A bin holder has a flat steel fork plate on top and a lower steel arm 74 mm beneath it. We need the piece that joins them on one side, stiffens the tines, and fixes the holder to its upright.

Datum: the upright's middle, x outward, y along, z = 0 at the fork plate's underside. The plate's outer edge is at x = 360, y = ±470, and it rests on the upright from y = -80 to 80. The upright's side face is at x = 301.5, with M10 nuts behind it at y = ±18 and ±54, z = -37. Allow 1.5 mm there for shims. Round pads and their screws reach out to x = 340 on the tines.

A full bin puts 1.1 kN on one tine, centred at y = 385, through points at y = 111, 173, 251, 339 and 431. Coolant drips on it. Make 100 a year.

The fixing face lies at x = 303, but the tines need support near their outer edge, beyond the pads. One strip of 6 mm S355, laser-cut and cranked on the brake, does both. It is flat against the shims, swings out at 45°, and runs on at x = 348 to 354. That leaves 6 mm of plate edge as a land for the weld.

It ends at y = ±455, past the last loaded point. The depth follows the moment: the full 74 to y = 165, where it joins both plates, about 55 at 205, and 14 at the tip.

The load's centre lies 305 beyond the upright's edge at y = 80, so the moment there is 336 Nm. The web alone, 6 × 74²/6 = 5,480 mm³, sees 61 MPa there, and about 65 MPa at 205. The fork plate on top lowers both.

Four 11 mm holes take the M10 screws. It is painted after welding.

CAD program (build123d, mm):

```python
"""Holder web."""

import math
from functools import cache
from itertools import pairwise
from build123d import *

DECK_W = 600
COVER_T = 1.5
UPRIGHT_T = 2
FORK_X = 360
FORK_TOP = 875
FORK_T = 6
ARM_TOP, ARM_T = 795, 6
WEB_FLAT, WEB_CRANK, WEB_LAND = 90, 45, 6  # the web leaves the upright's side face at this angle, and runs on this far inside the fork's edge
WEB_FULL, WEB_KNEE, WEB_TIP = 165, (205, 55), (455, 14)  # it joins both plates this far; then place and depth under the tine
SHIM_T = 1.5
DECK_PLAY = 0.5
RAIL_X = DECK_W / 2 - COVER_T - DECK_PLAY
CHEEK_X = RAIL_X + SHIM_T + UPRIGHT_T
WEB_X = CHEEK_X + SHIM_T
FORK_LOW = FORK_TOP - FORK_T
CLEAR = {3: 3.4, 4: 4.5, 5: 5.5, 6: 6.6, 8: 9, 10: 11}  # clearance holes
UP = (0, 0, 1)
RIGHT = (1, 0, 0)


def facing(way, points):
    """Places at the points, with their z along way."""
    return [Plane(point, z_dir=way).location for point in points]


def grid(xs, ys, zs):
    return [(x, y, z) for x in xs for y in ys for z in zs]


def pm(*values):
    """Each value to both sides."""
    return [sign * value for value in values for sign in (-1, 1)]


HOLDER_Z = (ARM_TOP + FORK_LOW) / 2
HOLDER_SCREWS = facing(RIGHT, grid([WEB_X + ARM_T], pm(18, 54), [HOLDER_Z]))


def folded(plane, t, *path, radius=None):
    """The section of a bent sheet of thickness t that lies to the left of path; the inside radius is t unless given."""
    radius = radius or t
    points = [Vector(point) for point in path]
    ways = [(b - a).normalized() for a, b in pairwise(points)]
    lefts = [Vector(-way.Y, way.X) for way in ways]
    mitres = [lefts[0], *((a + b) / (1 + a.dot(b)) for a, b in pairwise(lefts)), lefts[-1]]
    backs = [point + mitre * t for point, mitre in zip(points, mitres)]
    with BuildSketch(plane) as sketch:
        Polygon(*points, *backs[::-1], align=None)
        for point, back, (a, b) in zip(points[1:], backs[1:], pairwise(ways)):
            inner, outer = (back, point) if a.cross(b).Z > 0 else (point, back)
            fillet(sketch.vertices().sort_by_distance(inner)[0], radius)
            fillet(sketch.vertices().sort_by_distance(outer)[0], radius + t)
    return sketch.sketch


def drill(d, places, depth=20):
    """Holes along the places' z, to depth on both sides of them."""
    with Locations(*places):
        Hole(d / 2, depth)


@cache
def make_holder_web():
    """Joins fork plate and lower arm, and runs on as a rib under both tines of its side, out to their last pads; the full bin then puts about 40 MPa on the welds. Here z = 0 lies 869 below the fork plate's underside."""
    root, edge, (tip, tip_depth), (knee, knee_depth) = WEB_X + ARM_T, FORK_X - WEB_LAND, WEB_TIP, WEB_KNEE
    half = [(root, WEB_FLAT), (edge, WEB_FLAT + (edge - root) / math.tan(math.radians(WEB_CRANK))), (edge, tip)]
    with BuildPart() as part:
        extrude(folded(Plane.XY.offset(ARM_TOP), ARM_T, *[(x, -y) for x, y in half[::-1]], *half), FORK_LOW - ARM_TOP, dir=UP)
        for end in (1, -1):
            with BuildSketch(Plane.YZ.offset(edge)) as taper:
                Polygon((end * WEB_FULL, ARM_TOP), (end * knee, FORK_LOW - knee_depth), (end * tip, FORK_LOW - tip_depth), (end * tip, ARM_TOP), align=None)
                fillet(taper.vertices().sort_by_distance((end * knee, FORK_LOW - knee_depth))[0], knee_depth)
            extrude(amount=-ARM_T, mode=Mode.SUBTRACT)
        drill(CLEAR[10], HOLDER_SCREWS)
    return part.part


result = make_holder_web()
```
